This piece closes the top of a well pump, joins it to the pipe and holds a 5 mm safety rope (1,000 N). Zero is the underside of its rim.

- Steel tube: ends at −0.8 mm; 73 mm bore, internal round thread, pitch 3.5 mm, 1 mm deep.
- Plastic bearing carrier: rim at −24.8 mm, 67 to 70 mm diameter, to be pressed down with 3.5 kN by turning the piece 1.3 mm past touching. Seal and centre in its 66 mm bore below.
- Valve insert, from below: M50 × 1.5, 9 mm long from −35.5 mm; its O-ring needs a 44 mm bore from −19 mm; its cage, 42.8 mm across, ends at 9.7 mm, its stem at 16.7 mm.
- Pipe: G1, 22 mm deep.
- Three M4 lock screws at −14 mm: one opposite the cable (0°), two 18° either side of it (162° and 198°). Their holes are drilled through the tube once the piece is clamped, as its final angle varies.

Surges reach 14 bar. Stay inside an 84 mm circle. 20,000 a year.

Thread, valve chamber, pipe port and rope eyes meet in one lump, which suits cast iron. It is sand cast round a core, turned from both ends and painted.

The outer thread's lower end bears on the carrier's rim. Below it a 65.6 mm nose enters the 66 mm bore with a 61 × 3 mm O-ring, which centres and seals. The crown is an octagon: three flats are 3/8 × 3.5 = 1.3 mm of travel, so the fitter can count the clamping by eye.

The valve screws into the nose, so a surge on it is held within the iron. The chamber's roof is at 10 mm, 0.3 mm above the valve's cage. The crown ends at 43 mm, which leaves the 22 mm pipe thread clear of the stem.

Two lugs, 9 mm thick at their base, have 6 mm eyes. If one eye takes the whole 1,000 N, the 24 mm² outside it carries about half, 500 / 24 = 21 MPa, before bending.

The lock holes are blind and stop about 4 mm short of the chamber, so they cannot leak.

CAD program (build123d, mm):

```python
"""Discharge head. The end of its thread bears on the bearing carrier's rim and clamps the stages; its nose centres the carrier on an O-ring."""

from functools import cache
from build123d import *

EDGE = 0.5  # chamfer on turned rims
MOTOR_TOP = 398
CABLE_ANGLE = 180
TAP_DEPTH = 9.2
BRACKET_H = 59
TUBE_R = 37.5
PITCH = 3.5
TUBE_L = 117 * PITCH
SPIGOT_L = 26
SPIGOT_R = 36.3
ROOT_R = 35.35
ROOT_W = 1
RELIEF = 5
CHAMBER_R = 24
LOCK_ANGLES = (0, CABLE_ANGLE - 18, CABLE_ANGLE + 18)
LOCK_HIGH = 14
NEST_H = 1
VALVE_M = 50
VALVE_THREAD = 9
VALVE_BORE_R = 22
SHOULDER_Z = (13, 16.5)
VALVE_SEAT_H = 28
POPPET_WALL = 2.2
LIFT = 7
GUIDE_L = 8
HEAD_H, HEAD_R, HEAD_RIM, DOME_R, DOME_Z, OCTAGON = 43, 38, 4.5, 35.5, (9.5, 16.5), 48
FACE_R, FACE_ROUND = 21, 5
LUG_ANGLE, LUG_W, LUG_H, LUG_HOLE_D, LUG_HOLE_R, LUG_HOLE_Z = 60, 9, 31, 6, 28.5, 21
OUTLET_D = 33.25
OUTLET_CORE = 30.75
OUTLET_L = 22
NOSE = -35.5
NOSE_R = 32.8
NOSE_GROOVE_R = 30.7
NOSE_GROOVE_Z = (1.7, 5.5)
TUBE_Z = MOTOR_TOP + BRACKET_H
HEAD_Z = TUBE_Z + TUBE_L
SPIGOT_THREAD = SPIGOT_L - NEST_H - 0.2
NOSE_Z = HEAD_Z + NOSE
VALVE_Z = NOSE_Z + VALVE_SEAT_H
GUIDE_Z = POPPET_WALL + LIFT
ROOF = VALVE_Z + GUIDE_Z + GUIDE_L + 0.3 - HEAD_Z
UP = (Align.CENTER, Align.CENTER, Align.MIN)


def radial(r, angle, z):
    """A place on a round wall, its z pointing outward."""
    return Rot(Z=angle) * Pos(r, 0, z) * Rot(Y=90)


def section(points):
    """Half section through (radius, z) points."""
    with BuildSketch(Plane.XZ) as half:
        Polygon(*points, align=None)
    return half.sketch


def ring(bore, outside, height):
    with BuildPart() as part:
        Cylinder(outside / 2, height, align=UP)
        Hole(bore / 2)
    return part.part


def tapped(d, pitch, depth):
    """The room of a blind tapped hole, down from z = 0."""
    core, floor = (d - pitch) / 2, depth + 2 * pitch
    with BuildPart() as hole:
        revolve(section([(0, 1), (d / 2, 1), (d / 2, -depth), (core, -depth), (core, -floor), (0, -floor - 0.6 * core)]))
    return hole.part


@cache
def spigot():
    """The male round thread that screws into the tube."""
    depth = SPIGOT_R - ROOT_R + 0.1
    with BuildPart() as turn:
        sweep(section([(ROOT_R, -ROOT_W / 2), (ROOT_R + depth, -ROOT_W / 2 - depth), (ROOT_R + depth, ROOT_W / 2 + depth),
                       (ROOT_R, ROOT_W / 2)]), Edge.make_helix(PITCH, PITCH, ROOT_R), is_frenet=True)
    with BuildPart() as male:
        revolve(section([(CHAMBER_R, 0), (ROOT_R - 0.2, 0), (ROOT_R - 0.2, RELIEF), (SPIGOT_R, RELIEF), (SPIGOT_R, SPIGOT_THREAD),
                         (CHAMBER_R, SPIGOT_THREAD)]))
        for k in range(1, int(SPIGOT_L / PITCH) + 1):
            add(Pos(Z=k * PITCH) * turn.part, mode=Mode.SUBTRACT)
    return male.part


def lock_screws(*heights):
    return [radial(TUBE_R, a, z) for z in heights for a in LOCK_ANGLES]


def head_crown():
    """Dome, octagon and rope lugs, as cast."""
    with BuildPart() as lugs:
        with BuildSketch(Plane.XY.offset(HEAD_RIM)):
            Rectangle(2 * DOME_R - 1, LUG_W)
        extrude(amount=LUG_H - HEAD_RIM, taper=1.2)
        fillet(lugs.edges().filter_by(Axis.Y).group_by(Axis.Z)[-1], 8)
        fillet([e for e in lugs.edges() if abs(e.center().Y) > 1 and e.center().Z > HEAD_RIM + 1], 2)
    with BuildPart() as crown:
        with BuildSketch(Plane.XY.offset(HEAD_RIM)) as flats:
            RegularPolygon(OCTAGON / 2 + 0.5, 8, major_radius=False, rotation=22.5)
            fillet(flats.vertices(), 6)
        extrude(amount=HEAD_H - HEAD_RIM, taper=1.2)
        revolve(section([(0, HEAD_RIM), (DOME_R + 0.2, HEAD_RIM), (DOME_R, DOME_Z[0]), (OCTAGON / 2 - 1, DOME_Z[1]), (0, DOME_Z[1])]))
        fillet([e for e in crown.edges() if DOME_Z[0] - 0.1 < e.center().Z < DOME_Z[1]], 3)
        with BuildSketch(Plane.XZ), Locations((FACE_R, HEAD_H - FACE_ROUND)):
            Rectangle(2 * FACE_ROUND, 2 * FACE_ROUND, align=Align.MIN)
            Circle(FACE_ROUND, mode=Mode.SUBTRACT)
        revolve(mode=Mode.SUBTRACT)
        add(lugs.part)
    return Rot(Z=LUG_ANGLE) * crown.part


def chamber_outline():
    """From the nose inward: the core of the valve seat's thread, its conical shoulder, then the valve chamber."""
    core, r, (low, high) = VALVE_M / 2 - 0.8, VALVE_BORE_R, SHOULDER_Z
    return [(core + 1.2, NOSE), (core, NOSE + 1.2), (core, NOSE + low - 0.35), (r, NOSE + high), (r, ROOF - 4), (r - 4, ROOF)]


def nose_outline():
    return [(NOSE_R - 1, NOSE), (NOSE_R, NOSE + 1), (NOSE_R, -SPIGOT_THREAD)]


outlet = OUTLET_CORE / 2
with BuildPart() as head:
    Cylinder(HEAD_R, HEAD_RIM, align=UP)
    chamfer(head.edges().filter_by(GeomType.CIRCLE), EDGE)
    add(head_crown())
    add(Rot(X=180) * spigot())
    revolve(section([(0, NOSE), *nose_outline(), (NOSE_R, 0), (0, 0)]))
    with Locations((0, 0, NOSE)):
        add(Pos(Z=NOSE_GROOVE_Z[0]) * ring(2 * NOSE_GROOVE_R, 2 * HEAD_R, NOSE_GROOVE_Z[1] - NOSE_GROOVE_Z[0]), mode=Mode.SUBTRACT)
        Cylinder(VALVE_M / 2, VALVE_THREAD + 1, align=UP, mode=Mode.SUBTRACT)
    revolve(section([(0, NOSE), *chamber_outline(), (outlet, ROOF), (outlet, HEAD_H - OUTLET_L),
                     (OUTLET_D / 2, HEAD_H - OUTLET_L), (OUTLET_D / 2, HEAD_H - 0.5), (OUTLET_D / 2 + 0.5, HEAD_H), (0, HEAD_H)]),
            mode=Mode.SUBTRACT)
    with Locations(Pos(Z=LUG_HOLE_Z)), PolarLocations(LUG_HOLE_R, 2, LUG_ANGLE):
        Cylinder(LUG_HOLE_D / 2, 2 * LUG_W, rotation=(90, 0, 0), mode=Mode.SUBTRACT)
    with Locations(lock_screws(-LOCK_HIGH)):
        add(tapped(4, 0.7, TAP_DEPTH), mode=Mode.SUBTRACT)

result = head.part
```
